The left ear of a toy dog hangs by its own weight and swings whenever the dog moves; no motor drives it. It turns in a plain 5.5 mm bore through the 1.8 mm ABS wall of the head, on an axis whose outer end rises 30° and leans 25° to the rear. The inside of the wall can be reached before the head is closed. The head is domed there: 20 mm below the pivot its skin lies over 4 mm further in. A child may pull the ear outward, along the axis, with 30 N at a point 49 mm below the pivot, and it must neither come off nor stay bent. Indoor use, 100,000 a year.

To hang plumb, the ear needs most of its weight below the pivot: it reaches 55 mm down and only 15 mm up. It is an ABS shell with 1.6 mm walls, open toward the head, so it is light and leaves a simple mould.

A 5.2 mm pin turns in the 5.5 mm bore. It passes the wall and takes a 2.6 x 8 screw from inside, whose 8 mm washer can't follow it out. The pin stands 2.4 mm beyond the bearing ring for a 1.8 mm wall, so the screw tightens on the pin and the ear stays free.

The outward pull decides the ring round the pin. The ear tips about the ring's upper edge, and with a ring of 17 mm the screw sees 30 x (49 + 8.5) / 8.5 = 203 N. A narrower ring would raise that. The shells are the weaker link: I expect lasting strain from 30 to 35 N, so this load needs a test.

The model, in build123d:

```python
"""Left ear. The origin lies on the pivot, 1.5 mm outside the head's skin; x runs down the ear, y to the rear and z outward along the pivot."""

import math
from bisect import bisect
from itertools import accumulate
from build123d import *

DRAFT = 0.7
LEAN = 1.5  # draft of the sculpted skins at their parting lines
PILOT = 2.0
EAR_ROWS = ((-15, -10, 9, -2, 7, 0, 2.2, 2.5), (-3, -20, 23, -2, 12, 0, 2.2, 2.5), (12, -22, 28, -2, 15, 0, 2.2, 2.5), (26, -20, 16, -2, 14, 0, 2.2, 2.5),
            (37, -18, 10, -2, 11, 0, 2.2, 2.5), (49, -14, 14, -2, 8, 0, 2.2, 2.5), (55, -6, 9, -2, 4, 0, 2.2, 2.5))
EAR_DROOP, EAR_WALL = 1 / 15, 1.6
EAR_PIN = 5.2
EAR_SHOULDER = -1.5
EAR_PIN_END = -3.7
EAR_RING = 17  # it bears on the skull when the ear is pulled


def slope(degrees):
    return math.tan(math.radians(degrees))


def polar(r, degrees, centre=(0, 0)):
    return centre[0] + r * math.cos(math.radians(degrees)), centre[1] + r * math.sin(math.radians(degrees))


Z = Vector(0, 0, 1)


def peg(d, at, way, length, draft=DRAFT):
    """A round post or hole, d across where it starts, that widens along its way."""
    plane, far = Plane(at, z_dir=way), d / 2 + length * slope(draft)
    return Solid.make_cone(d / 2, far, length, plane) if draft else Solid.make_cylinder(d / 2, length, plane)


def blend(rows, t):
    """The row at t (0 to 1) on the smooth curve that the rows steer."""
    k = min(3, len(rows) - 1)
    spans = len(rows) - k
    knots = [0] * k + [i / spans for i in range(spans + 1)] + [1] * k
    first = min(int(t * spans), spans - 1)
    d = list(rows[first:first + k + 1])
    for r in range(1, k + 1):
        for j in range(k, r - 1, -1):
            f = (t - knots[first + j]) / (knots[first + j + k + 1 - r] - knots[first + j])
            d[j] = [a + f * (b - a) for a, b in zip(d[j - 1], d[j])]
    return d[k]


def laid(rows, wall, closed):
    """The rows moved in by a wall, with a tip at each closed end. A room runs past an open end."""
    rows, out = [r if len(r) == 8 else (r[0], -r[1], *r[1:]) for r in rows], []
    for k, r in enumerate(rows):
        a, b = rows[max(k - 1, 0)], rows[min(k + 1, len(rows) - 1)]
        way = (k == 0) - (k == len(rows) - 1)
        shut = way and closed[way < 0]
        steps = [wall * (0.6 if shut else min(math.hypot(1, (b[i] - a[i]) / (b[0] - a[0])), 1.6)) for i in range(1, 5)]
        x, y = r[0] + way * (wall if shut else -abs(wall) / 2), (r[1] + r[2]) / 2
        out.append((min(x, rows[-1][0] - wall - 0.5) if closed[1] and way >= 0 else x, min(r[1] + steps[0], y - 0.5), max(r[2] - steps[1], y + 0.5),
                    min(r[3] + steps[2], r[5] - 0.5), max(r[4] - steps[3], r[5] + 0.5), *r[5:]))
    first, last = ([(r[0], (r[1] + r[2]) / 2, (r[1] + r[2]) / 2, r[5], r[5], *r[5:])] for r in (out[0], out[-1]))
    return first * closed[0] + out + last * closed[1]


def stations(rows, wall, closed):
    """Rows at even steps along a skin."""
    rows = laid(rows, wall, closed)
    t0, t1 = 0.004 * closed[0], 1 - 0.004 * closed[1]
    ts = [t0 + (t1 - t0) * k / 200 for k in range(201)]
    fine = [blend(rows, t) for t in ts]
    run = [0, *accumulate(sum(math.hypot(b[0] - a[0], b[i] - a[i]) for i in range(1, 5)) for a, b in zip(fine, fine[1:]))]
    count = len(rows) * (2 + sum(closed))
    spots = [(min(bisect(run, s := run[-1] * k / count), 200) - 1, s) for k in range(count + 1)]
    return [blend(rows, ts[i] + (ts[i + 1] - ts[i]) * (s - run[i]) / (run[i + 1] - run[i])) for i, s in spots]


def section(row, lean=0.0, lift=0.0):
    x, y0, y1, z0, z1, mid, above, below = row
    points = []
    for k in range(32):
        c, s = polar(1, (k - 7) * 360 / 32)
        n, high = (above, z1 - mid) if s > 0 else (below, mid - z0)
        r = (abs(s) ** n + abs(c) ** n) ** (-1 / n)
        points.append((x, (y0 + y1) / 2 + ((y1 - y0) / 2 - slope(lean) * high * abs(r * s)) * r * c, mid + lift + high * r * s))
    return Wire([Edge.make_spline(points, periodic=True, parameters=list(range(33)))])


def body(rows, wall=0.0, closed=(True, True), lean=LEAN, seam=lambda x: 0):
    """A smooth solid along x; with a wall, the room inside it."""
    return Solid.make_loft([section(r, lean, seam(r[0])) for r in stations(rows, wall, closed)])


def pilot(at, way, depth, d=PILOT):
    """A cored hole for a tapping screw, with its lead-in."""
    return peg(d, at, way, depth, -0.6).fuse(peg(d + 0.6, at, way, 0.4, -45))


def ear_seam(x):
    return -x * EAR_DROOP


def ear_room(wall):
    return body([(*r[:3], -9, r[4], -4, 2.5, 2.5) for r in EAR_ROWS], wall, seam=ear_seam)


def make_right_ear():
    foot = (0, 0, EAR_SHOULDER + 0.2)
    with BuildPart() as hollow:
        add(ear_room(EAR_WALL))
        add(peg(EAR_PIN + 2, foot, Z, 15), mode=Mode.SUBTRACT)
        add(peg(EAR_RING, foot, Z, 15) - peg(EAR_RING - 2.2, foot, Z, 15, -DRAFT), mode=Mode.SUBTRACT)
    with BuildPart() as ear:
        add(body(EAR_ROWS, seam=ear_seam))
        add(hollow.part, mode=Mode.SUBTRACT)
        add(peg(EAR_PIN, (0, 0, EAR_PIN_END), Z, EAR_SHOULDER + 0.5 - EAR_PIN_END, 0.5))
        add(pilot((0, 0, EAR_PIN_END), Z, 12), mode=Mode.SUBTRACT)
    return ear.part


result = mirror(make_right_ear(), Plane.XZ)
```
